Fixed table that carries boards leaving a planer's cutter; wood is also thicknessed underneath. 4,000 a year. Datum: x from the cutter's axis, z from the table top, y from the middle.

- Cutter: 52.2 mm circle, top at z 0, 254 mm wide.
- Side plates at y ±145; M6 screws at x 44, z −14 and x 144, z −43.
- Below: roller Ø28 × 244 at x 50, z −39, rising 3 mm; pawls, hub radius 12.7, on a shaft at x 90, z −23.2, Ø10 beyond y ±122.
- Pawls need a stop at x 104.4, z −38. Stock higher than z −50 must be kept out.
- Fence: two M6, x 97 and 127, y −152, seat at z 0.
- Front: guard screws M6 at x 366, z −20 (seat y 133) and x 256, z −34 (seat y 130).
- Hood keys 40 × 4 through both sides at x 203, z −25.5, from ears that reach x 228; the hood's lid lies under the sides at z −50.4; interlock switch, M4 at x 138 and 164, y 109, seat z −17; its cable, Ø5, comes in under the front side at x 114, z −40.
- 300 N at x 505.

The table overhangs its screws by 361 mm, so 300 N at the end puts 300 × 461 / 100 = 1,380 N on the two outer screws. It needs deep sides and little weight: an A380 die casting with a 4 mm skin, 3.5 mm ribs and 4.5 mm skirts, with 1.5° of draft on the inside. Only the top, the seats and the threads are machined.

Bosses reach out to the side plates, so the screws clamp solid metal. The skirts are cut back to z −17 over the pawl shaft and z −24 over the roller; the pawls' hubs rise into an open cell between two ribs.

One cross rib at x 106 goes down to z −50. It stops the pawls and also blocks stock that is too thick. It is 5 mm thick at its root, because it takes the blow of a thrown board.

The fence sits on a pad cast flush with the top, so one facing cut levels both. Thirteen slots in the lip let out the air that the knives push against it, which lowers the noise.

CAD program (CadQuery, mm):

```python
"""Outfeed table."""

import math
import cadquery as cq

PLATE_Y = 145
TABLE_Z, TABLE_END, HALF, LIP, SKIN, RIB_DEEP, SKIRT, END_WALL, CAST_DRAFT = 360, 505, 127, 16, 4, 16, 4.5, 5.5, 1.5
END_DEEP, SKIRT_DEEP, LIP_SLOTS, LIP_PITCH = 30, 50, 13, 19
LIMITER_X, LIMITER_T = 106, 5  # a deep rib of the outfeed table: it keeps out stock for more than 2.2 mm of cut, and stops the pawls
CROSS_RIBS, LONG_RIBS, RIB = (60, LIMITER_X, 200, 275, 350, 425), (-42, 42), 3.5
TABLE_BOLTS = [(44, 346), (144, 317)]
BOLT_THREAD = 14
SKIRT_HOLES, SKIRT_KNEE, HOOD_SEAT = [(171, 334), (127, 347)], 165, 227
CARRIER_AT = -112
CARRIER_SCREWS = (-15, 15)
CARRIER_SCREW_Y = 152
PAD, PAD_T = (48, 161), 10  # on the outfeed table, under the carrier: its width and its reach
ARM_PIVOT = (-366, 340)
PIVOT_BOSS = 6
CLAMP_BOSS = 3
ARM_CLAMP = (-256, 326)
KEY_X = -203
KEY_Z = 334.5
KEY_W = 40
KEY_T = 4
INTERLOCK_SCREWS = (-164, -138)
INTERLOCK_Y = -109
INTERLOCK_TOP = 343
PITCHES = {4: 0.7, 6: 1}


def pilot_depth(d, depth):
    return depth + 3 * PITCHES[d]


def skirt(x, z, side, out=0):
    """On the outside of a table's skirt, z pointing outward."""
    return cq.Plane(origin=(x, side * (HALF + out), z - TABLE_Z), xDir=(-side, 0, 0), normal=(0, side, 0))


def cone(place, low, top, depth):
    """A cone down from the place, with its radii at the far end and at the place."""
    return cq.Solid.makeCone(low, top, depth, place.origin - place.zDir * depth, place.zDir)


def pocket(x, y, z, length, width, radius, depth, taper):
    """A drafted block with rounded corners, down from z."""
    profile = cq.Sketch().rect(length, width).vertices().fillet(radius)
    return cq.Workplane("XY", origin=(x, y, z)).placeSketch(profile).extrude(-depth, taper=taper)


def table_threads():
    """(place, d, depth, through) of a table's threads."""
    reach = PLATE_Y - HALF
    threads = [(skirt(x, z, side, reach), 6, BOLT_THREAD, reach + SKIRT) for x, z in TABLE_BOLTS for side in (-1, 1)]
    threads += [(skirt(-x, z, 1, boss), 6, boss + SKIRT, boss + SKIRT) for (x, z), boss in ((ARM_PIVOT, PIVOT_BOSS), (ARM_CLAMP, CLAMP_BOSS))]
    return threads + [(cq.Plane(origin=(-x, -INTERLOCK_Y, INTERLOCK_TOP - TABLE_Z), xDir=(-1, 0, 0), normal=(0, 0, -1)), 4, 8, 0)
                      for x in INTERLOCK_SCREWS]


PAD_THREADS = [(x - CARRIER_AT, -CARRIER_SCREW_Y) for x in CARRIER_SCREWS]

lean = math.tan(math.radians(CAST_DRAFT))
rise = (SKIRT_DEEP - END_DEEP) / (TABLE_END - SKIRT_KNEE)
knee = [(HOOD_SEAT + 1, (HOOD_SEAT - SKIRT_KNEE) * rise - SKIRT_DEEP), (HOOD_SEAT, -SKIRT_DEEP)]  # the hood's seat, behind its ears
profile = [(LIP, 0), (TABLE_END, 0), (TABLE_END - END_DEEP * lean, -END_DEEP), *knee, (130, -SKIRT_DEEP), (122, -30), (110, -30), (105, -17),
           (82, -17), (78, -24), (36, -24), (29, -14), (LIP, -1.5)]  # cut back over the shafts and, at x 110 to 122, the switch's cable
ends = [0, *CROSS_RIBS, TABLE_END - END_WALL + RIB / 2]
inside = HALF - SKIRT

table = (
    cq.Workplane("XZ").polyline(profile).close().extrude(HALF, both=True)
    .faces(">X").edges("not |Y").fillet(4)
)
table = table.cut(pocket((TABLE_END - END_WALL) / 2, 0, -RIB_DEEP,
                         TABLE_END - END_WALL + 0.8, 2 * inside + 0.8, 4, SKIRT_DEEP, -CAST_DRAFT))

for k, (a, b) in enumerate(zip(ends, ends[1:])):  # cells between the ribs
    rows = [-inside - RIB / 2, *(LONG_RIBS if k > 1 else []), inside + RIB / 2]
    for c, d in zip(rows, rows[1:]):
        cell = pocket((a + b) / 2, (c + d) / 2, -SKIN, b - a - RIB, d - c - RIB, 4, RIB_DEEP - SKIN, -CAST_DRAFT)
        table = table.cut(cell.faces(">Z").edges().fillet(1.5))

# slots that quiet the lip
table = table.cut(
    cq.Workplane("XY", origin=(LIP, 0, -SKIN))
    .rarray(1, LIP_PITCH, 1, LIP_SLOTS).slot2D(18, 5).extrude(SKIN, taper=3)
)

for place, d, depth, through in table_threads():
    height = abs(place.origin.y) - HALF if through else -place.origin.z - SKIN + 1
    table = table.union(cone(place, d + 0.9, d + 0.5, height))

table = table.union(
    cq.Workplane("XY", origin=(LIMITER_X, 0, -SKIN))
    .rect(LIMITER_T, 2 * inside + 2).extrude(SKIN - SKIRT_DEEP, taper=CAST_DRAFT)
)

# the carrier's pad, hollowed around its screws
table = table.union(
    cq.Workplane("XZ", origin=(-CARRIER_AT, -HALF, -PAD_T / 2))
    .rect(PAD[0], PAD_T)
    .workplane(offset=PAD[1] - HALF).center(0, 0.5).rect(PAD[0] - 2, PAD_T - 1)
    .loft(ruled=True)
)
hollow = pocket(-CARRIER_AT, -(HALF + PAD[1] - 4) / 2, 0, PAD[0] - 9, PAD[1] - HALF - 5, 3, PAD_T / 2, 3)
for x, y in PAD_THREADS:
    hollow = hollow.cut(cone(cq.Plane(origin=(x, y, 0)), 6.2 + PAD_T / 2 * math.tan(math.radians(3)), 6.2, PAD_T / 2))
table = table.cut(hollow)

# the key's slot and the spare holes
flare = SKIRT * math.tan(math.radians(3))
for side in (-1, 1):
    table = table.cut(
        cq.Workplane(skirt(-KEY_X, KEY_Z + 0.5, side))
        .rect(KEY_W + 0.6 + 2 * flare, KEY_T + 1 + 2 * flare).extrude(-SKIRT, taper=3)
    )
    for x, z in SKIRT_HOLES[:2 if side > 0 else 1]:
        table = table.cut(cone(skirt(x, z, side), 3.2, 3.6, SKIRT + 0.5))

# threads, the blind ones with the tap drill's run-on
for place, d, depth, through in table_threads():
    table = table.cut(cq.Workplane(place).circle(d / 2).extrude(-depth))
    table = table.cut(cq.Workplane(place).circle((d - PITCHES[d]) / 2).extrude(-(through or pilot_depth(d, depth))))
table = table.cut(cq.Workplane("XY").pushPoints(PAD_THREADS).circle(3).extrude(-PAD_T))

result = table
```
